This part walls in a pool robot's filter, so that the pump draws through the filter and not through gaps in the hull.

x from the centre plane, y rearward, z up from the ground; mm.

- Stands on the chassis floor, z 27; 4.2 screws come up at (±112.5, −38) and (±112.5, 78).
- Filter: 223 × 141 over its clips, centred at (0, 20), lifted out upward. A lid, 2.5 mm thick, closes the bay at z 194.3.
- Pump shroud ahead: open skirt ending at y −56, inside half width 70 at z 117, deck at z 197. The motor cover's top at z 117 is its floor; screw heads, 6.7 across and 2.9 high, stand on it at (±17, −60.5) and (±51, −60.5). Fingers must not reach the pump.
- Foam floats beside it, from x ±126, top at z 178, must be kept down at y −44 and 84.
- Battery case behind, from y 100.
- Must drain rearward when lifted out. Rubber flaps shut the drains, on 4 mm plugs at x ±26, ±58, ±90, z 58.
- Suction up to 0.03 bar. 30,000 a year.

The floor below and the lid above are already there, so the bay is only four walls, 3 mm thick, moulded in ABS. It stays out of the sun, so ABS will do.

Suction is the problem. A free strip of the 234 mm front wall, held only by its corners, which give as the side walls bow too, would bow by some 9 mm at 0.03 bar. The filter stops the wall after 2 to 3 mm, but even then a butt joint to the shroud would open. So a collar beside and under the front windows reaches 5 mm into the shroud's skirt and over the motor cover, with 0.2 mm of play, and stays lapped as the wall moves, but for four notches round the screw heads: these open by 1 to 2 mm and let up to some 2% of the flow past the filter. Above the windows, the lid's edge closes the joint to 0.3 mm, just behind the shroud's deck.

Eleven windows, 8 × 68 mm, pass 15 m³/h at 0.7 m/s; the 4 mm bars between them keep fingers out, from the age of three up. Windows of 9.4 mm would slow the water to 0.6 m/s and still stop an adult's finger, but a child's, 8.6 mm across as IEC 61032's probe 18, would get through once the filter is out, and the impeller is only some 20 mm behind. A toddler's finger, 5.6 mm across as probe 19, still gets through the 8 mm windows, so the manual must say to switch the robot off and keep toddlers away before the filter is lifted out. Only two drain windows are cut, to limit what escapes when the pump reverses. Blocks inside the side walls take the floor screws, and four ribs outside reach over the floats. One slide forms windows and collar, another the drains.

CAD program (FreeCAD, mm):

```python
"""Filter bay."""

import math
import FreeCAD as App
import Part
from FreeCAD import Vector

WALL = 2.5
TUB_WALL = 3
DRAFT = 1
FINE = 0.6  # draft of ribs, bores and long walls
BIG, MID, SMALL = 4.2, 3.5, 2.9  # A4 screws for plastics
PILOT = {BIG: 3.3, MID: 2.8, SMALL: 2.3}
BOSS = {BIG: 9, MID: 7.6, SMALL: 6.6}
SIDES = (1, -1)
FLOOR_Z = 24
FLOOR_TOP = FLOOR_Z + TUB_WALL
PLUG_HOLE = 4
DRAIN_X, DRAIN, DRAIN_Z, DRAIN_PLUG_Z = (-90, -58, -26, 26, 58, 90), (24, 16), 40, 58
GUIDE_Y = (-44, 84)
FLOAT_Z = (78, 178)
BOX_X, BOX_Y, BOX_Z = 98.7, (-189, -135, -71), (FLOOR_TOP, 90, 114)  # motor box under the motor cover: inside at the rim; floor, step, rim
COVER_TOP = BOX_Z[2] + TUB_WALL
SCREW_OUT = 10.5
SCREW_PITCH = 34
PLENUM_X = 72.5
BAR_PITCH = 12
BAY_X, BAY_Y, BAY_Z = 120, (-56.5, 98.8), (FLOOR_TOP, 194.2)  # outside at the rim
BAY_SCREWS, BAY_WINDOW_Z, BAY_WINDOWS = [(112.5, -38), (112.5, 78)], (120, 188), 11
COLLAR, COLLAR_PLAY = (5, 2), 0.2  # beside and under the windows: its reach into the shroud and its wall


def lean(height, draft=DRAFT):
    return abs(height) * math.tan(math.radians(draft))


def paired(places):
    return [(s * x, y) for x, y in places for s in SIDES]


def both(*shapes):
    return [*shapes, *(s.mirror(Vector(0, 0, 0), Vector(1, 0, 0)) for s in shapes)]


def oblong(width, length, r=0, at=(0, 0)):
    return [(at[0] + i * width / 2, at[1] + j * length / 2, r) for i, j in ((-1, -1), (1, -1), (1, 1), (-1, 1))]


def span(x0, x1, y0, y1, r=0):
    return oblong(abs(x1 - x0), abs(y1 - y0), r, ((x0 + x1) / 2, (y0 + y1) / 2))


def outline(corners, z=0, inset=0):
    """A closed outline through corners (x, y, radius), listed anticlockwise, moved inward by inset."""
    points, turns = [Vector(c[0], c[1], z) for c in corners], []
    for k, corner in enumerate(corners):
        a = (points[k] - points[k - 1]).normalize()
        b = (points[(k + 1) % len(points)] - points[k]).normalize()
        way = math.copysign(1, a.cross(b).z)
        inward = Vector(0, 0, 1).cross(a + b) * (1 / (1 + a.dot(b)))
        tip = points[k] + inward * inset
        if len(corner) > 2 and corner[2]:
            r = max(corner[2] - way * inset, 0.2)
            reach, centre = r * abs(a.cross(b).z) / (1 + a.dot(b)), tip + inward * (way * r)
            turns.append((tip - a * reach, centre + (tip - centre).normalize() * r, tip + b * reach))
        else:
            turns.append((tip,))
    edges = []
    for before, turn in zip(turns[-1:] + turns, turns):
        edges.append(Part.LineSegment(before[-1], turn[0]).toShape())
        if len(turn) > 1:
            edges.append(Part.Arc(*turn).toShape())
    return Part.Wire(edges)


def prism(corners, z0, z1, draft=DRAFT, inset=0):
    """An outline at z0, drawn to z1, narrowing by its draft."""
    if not draft:
        return Part.Face(outline(corners, z0, inset)).extrude(Vector(0, 0, z1 - z0))
    return Part.makeLoft([outline(corners, z0, inset), outline(corners, z1, inset + lean(z1 - z0, draft))], True, True)


def lengthwise(corners, y0, y1, draft=0, inset=0):
    """A front outline (x, z), drawn along y."""
    return prism(corners, -y0, -y1, draft, inset).rotated(Vector(0, 0, 0), Vector(1, 0, 0), 90)


def pilot(screw, mouth, floor, at=(0, 0)):
    """The hole that a screw forms its thread in, with a lead-in."""
    d = PILOT[screw] + 0.1
    lead_in = Part.makeCone((d + 1.1) / 2, d / 2, 0.7, Vector(*at, mouth - 0.1))
    thread = Part.makeCone(d / 2, d / 2 - lean(floor - mouth, 0.52), floor - mouth - 0.6, Vector(*at, mouth + 0.6))
    return lead_in.fuse(thread)


def drain_holes(y, windows=DRAIN_X):
    """Windows, and holes for the flaps' plugs, in a rear wall whose outer face lies near y."""
    return [lengthwise(oblong(*DRAIN, 3, (x, DRAIN_Z)), y + 1, y - 6) for x in windows] + [
        Part.makeCylinder(PLUG_HOLE / 2, 7, Vector(x, y + 1, DRAIN_PLUG_Z), Vector(0, -1, 0)) for x in DRAIN_X]


def screw_row(count, middle=0):
    """Places of the motor cover's screws along one side."""
    return [middle + SCREW_PITCH * (k - (count - 1) / 2) for k in range(count)]


def box_screws():
    sides = [(x, y) for x in screw_row(6) for y in (BOX_Y[0] - SCREW_OUT, BOX_Y[2] + SCREW_OUT)]
    return sides + paired([(BOX_X + SCREW_OUT, y) for y in screw_row(4, (BOX_Y[0] + BOX_Y[2]) / 2)])


def bay_plan():
    return span(-BAY_X, BAY_X, *BAY_Y, 8)


def collar():
    """Laps over the motor cover and into the shroud's skirt, so that the joint stays shut as the suction bows the bay's wall; notches clear the cover's screws."""
    (reach, wall), foot, top = COLLAR, COVER_TOP + COLLAR_PLAY, BAY_WINDOW_Z[1] + 4
    x = lambda z: PLENUM_X - WALL - COLLAR_PLAY - lean(z - foot, FINE)
    left = [(x(foot), foot), (x(top), top), (x(top) - wall, top), (x(foot) - wall, foot + wall, wall / 2)]
    lap = lengthwise([*left, *((-a, *rest) for a, *rest in left[::-1])], BAY_Y[0] + 1.5, BAY_Y[0] - reach, FINE)
    r = BOSS[MID] / 2
    notch = prism([(-r - 0.5, -reach), (r + 0.5, -reach), (r, r, 3), (-r, r, 3)], foot - 1, foot + 2 * wall, 0)
    return lap.cut([notch.translated(Vector(a, b, 0)) for a, b in box_screws() if b > BOX_Y[2] and abs(a) < PLENUM_X])


foot, rim = BAY_Z
bay = prism(bay_plan(), rim, foot, FINE).fuse(collar()).removeSplitter()
bay = bay.fuse(both(*(prism(span(BAY_X - 2, BAY_X + 14, y - 1.2, y + 1.2), rim, FLOAT_Z[1] + 0.2, DRAFT) for y in GUIDE_Y))).removeSplitter()  # keep the floats down
bay = bay.cut(prism(bay_plan(), rim, foot, FINE, TUB_WALL))
bay = bay.fuse([prism(span(s * (x - 4.4), s * (BAY_X - 3), y - 4.3, y + 4.3, 1), foot, foot + 16, DRAFT) for x, y in BAY_SCREWS for s in SIDES]).removeSplitter()
bay = bay.cut([pilot(BIG, foot, foot + 14.2, at) for at in paired(BAY_SCREWS)])
# Windows to the pump, too narrow for a child's finger of 8.6, and two drains, kept small so that the backwash goes through the filter
bay = bay.cut([lengthwise(span(x - BAR_PITCH / 2 + 2, x + BAR_PITCH / 2 - 2, *BAY_WINDOW_Z, 2), BAY_Y[0] - 1, BAY_Y[0] + 6, DRAFT) for x in (BAR_PITCH * (k - BAY_WINDOWS // 2) for k in range(BAY_WINDOWS))])
bay = bay.cut(drain_holes(BAY_Y[1], DRAIN_X[1::3]))

result = bay.removeSplitter()
Part.show(result)
```
